An electric actuator opens a chamber lid that weighs 305 kg with its attachments. It has an eye at each end, and each eye sits between two steel plates. You design the pin that joins them, one design for both ends.

Measured from the middle of the joint, the plates' inner faces are at 16.5 mm on either side. Each plate is 15.88 mm thick and reamed to 12 mm. The eyes have holes of 12.2 mm; one is 32 mm wide, the other 30 mm.

The actuator can push with 10 kN if it stalls. It moves slowly, and the lid turns by 70° each time. If a pin breaks or works its way out, the lid falls. It must still come out for service with hand tools, and both sides of the joint are accessible. Dry indoor air. We use 20 a year.

Bending decides this pin, not shear. In the joint with the 30 mm eye, each side carries 5 kN at a lever of 7.9 + 1.5 + 7.5 = 16.9 mm, which makes 84.5 N m. On a diameter of 11.94 mm that is 84,500/167 = 506 MPa. Mild steel would bend. So the pin is 42CrMo4, hardened and tempered, which yields at about 900 MPa in this size. Shear is only 5000/112 = 45 MPa.

The shank is turned and then ground to 11.94 mm. It slides into the reamed plates with 0.06 mm of play and turns smoothly.

A head of 18 mm, 4 mm thick, stops it on one side. On the other a groove of 9 mm diameter takes a standard retaining clip, which comes off with simple tools. The plates measure 64.76 mm over their outer faces and the groove begins at 65.11 mm, so the clip fits with 0.35 mm of play. The groove also lies outside the plates, where the pin carries no load.

The tip is chamfered for entry.

The model, in build123d:

```python
"""Actuator pin. Its axis is z, with the head up; z = 0 is the head's underside, on a plate's outer face, 32.38 from the middle of the joint."""

from build123d import *

THICK_PLATE = 15.88
LEVER_Y = 16.5
EYE_PIN_D, EYE_PIN_GRIP, CLIP_T = 12, 2 * (LEVER_Y + THICK_PLATE) + 0.35, 1.1
PLAY = 0.06
CUT = Mode.SUBTRACT


def turned(profile, at=Location(), arc=360, mode=Mode.ADD):
    """Revolves (diameter, z) points about z."""
    with BuildSketch(Plane.XZ) as section:
        Polygon(*[(d / 2, z) for d, z in profile], align=None)
    revolve(at * section.sketch, Axis(at.position, Plane(at).z_dir), arc, mode=mode)


def sleeve(outer, bore, z0, z1, at=Location(), mode=Mode.ADD):
    turned([(bore, z0), (outer, z0), (outer, z1), (bore, z1)], at, mode=mode)


with BuildPart() as part:
    shank, tip = EYE_PIN_D - PLAY, -EYE_PIN_GRIP - 6
    turned([(0, tip), (shank - 2, tip), (shank, tip + 1), (shank, 0), (18, 0), (18, 4), (0, 4)])
    sleeve(EYE_PIN_D, 9, -EYE_PIN_GRIP - CLIP_T - 0.05, -EYE_PIN_GRIP, mode=CUT)  # DIN 6799 9

result = part.part
```
